A long clamp beam is stiffened against sideways bending by a truss, whose chord of 30 x 30 x 2 mm tube runs parallel to it. This strut stands at right angles between the two: from the beam's outer face, a steel foot plate takes up the first 6 mm and the chord's near side lies at 400 mm. It carries at most the thrust of one clamping cylinder, 1.87 kN along its length; its ends are closed by the neighbours, and the yearly need is 160.

The gap to fill is 400 - 6 = 394 mm, so the strut is a plain length of tube, sawn square at both ends. I choose the chord's own section, 30 x 30 x 2 in S235: the sides line up for welding, and one stock size serves the whole truss.

Strength is no issue. The section has 205 mm² left at its vent hole, so 1.87 kN gives 9 MPa. Buckling over 394 mm would take more than 300 kN, and the steel yields before that, at 48 kN.

A 4.5 mm hole in one side, at half the length, is the only other feature. Foot and chord shut both ends, and without a vent the heated air would blow out through the last weld. At half the length the hole is far from both welds, and the strut can go in either way up.

CAD program (OpenSCAD, mm):

```openscad
// Square strut.

$fn = 96;

VENT = 4.5;
CLAMP_TUBE = [80, 40, 3];
CLAMP_Y = 700;
TRUSS_TUBE = [30, 30, 2];
TRUSS_Y = 1135;
TRUSS_FOOT = [74, 50, 6];
STRUT_REACH = TRUSS_Y - TRUSS_TUBE[1] / 2 - CLAMP_Y - CLAMP_TUBE[1] / 2 - TRUSS_FOOT[2];
eps = 0.01;

module rounded_rectangle(w, h, r) {
    offset(r = r)
        square([w - 2 * r, h - 2 * r], center = true);
}

module hollow_section(size) {
    w = size[0];
    h = size[1];
    wall = size[2];
    difference() {
        rounded_rectangle(w, h, 2 * wall);
        rounded_rectangle(w - 2 * wall, h - 2 * wall, wall);
    }
}

// A sawn tube along Z.
module tube(size, length) {
    linear_extrude(height = length)
        hollow_section(size);
}

module cut_tube(size, length) {
    difference() {
        tube(size, length);
        translate([0, -size[1] / 2 - eps, length / 2])
            rotate([-90, 0, 0])
                cylinder(d = VENT, h = size[2] + 2 * eps);
    }
}

cut_tube(TRUSS_TUBE, STRUT_REACH);
```
